In a wafer robot's flat head, this slide links a fork to its ball nut and linear guide. Datum: the head's middle plane (y 0) and underside (z 0), in mm.

- Guide block: 27 wide, top at z 21, middle at y 48, M3 threads on a 20 x 20 pattern.
- Ball nut: 20 across, axis at y 21, z 29. Its flange lies on the slide's front, with screws 14.5 above and below the axis.
- Fork riser: foot 46 long and 12 wide on z 31, middle at y 78, outside the head; two M4 screws from above, 30 apart.
- Room: floor z 8, cover z 51, y over 4. The side wall, at y 65 to 68, is open from z 20 to 33.
- Buffers at y 48, z 27, with faces 386 apart, end a stroke of 340.
- Loads: 135 N from the screw; 1 N m of pitch from the fork.
- It runs daily at 600 mm/s.
- 30 a year.

The stops give the length: 386 less 340 mm of stroke leaves 46 mm. The rest is an upright block for the nut and a flat wing that reaches out of the head, milled in one piece from 6061.

The block is 26 mm wide and 38 mm high. That leaves 3 mm of wall on each side of the nut's bore and room for the two M3 flange screws above and below it, with 2 mm to the floor, 3 mm to the cover and 0.5 mm to the side of the guide block.

The wing is 10 mm thick, from z 21 to 31. It passes the side opening with 1 mm below and 2 mm above. Its underside sits on the guide block and its top carries the riser, so two parallel faces of one part align the fork with its rail. The M4 threads use all 10 mm. Over their 30 mm spacing, the fork's 1 N m pulls with 33 N. The buffers meet the ends of the wing, in line with the rail.

The model, in CadQuery:

```python
"""Lower fork slide."""

import cadquery as cq

CLEAR = {2.5: 2.9, 3: 3.4, 4: 4.5, 5: 5.5, 6: 6.6, 8: 9}
HEAD_FLOOR = 8
FORK_SCREW_Y, FORK_SCREW_Z, FORK_RAIL_Y = 21, 29, 48
FORK_GUIDE_HEIGHT, FORK_BLOCK_HOLES = 13, (20, 20)
SLIDE_LONG = 46
SLIDE_TOP = 31
FORK_NUT_PITCH = 29
RISER_Y, RISER_WIDE, RISER_SCREWS = 78, 12, 30  # the riser stands outside the head's side wall

seat, edge = HEAD_FLOOR + FORK_GUIDE_HEIGHT, RISER_Y + RISER_WIDE / 2
section = [(8, 10), (34, 10), (34, seat), (edge, seat), (edge, SLIDE_TOP), (34, SLIDE_TOP), (34, 48), (8, 48)]

nut = cq.Workplane("YZ", origin=(SLIDE_LONG / 2, FORK_SCREW_Y, FORK_SCREW_Z))
guide = cq.Workplane("XY", origin=(0, FORK_RAIL_Y, SLIDE_TOP))
riser = cq.Workplane("XY", origin=(0, RISER_Y, SLIDE_TOP))

result = (
    cq.Workplane("YZ", origin=(-SLIDE_LONG / 2, 0, 0))
    .polyline(section)
    .close()
    .extrude(SLIDE_LONG)
    .copyWorkplane(nut)
    .hole(20)
    .copyWorkplane(nut)
    .pushPoints([(0, -FORK_NUT_PITCH / 2), (0, FORK_NUT_PITCH / 2)])
    .hole(3, 8)
    .copyWorkplane(guide)
    .rarray(*FORK_BLOCK_HOLES, 2, 2)
    .cboreHole(CLEAR[3], 6.2, 3.5)
    .copyWorkplane(riser)
    .pushPoints([(-RISER_SCREWS / 2, 0), (RISER_SCREWS / 2, 0)])
    .hole(4)
)
```
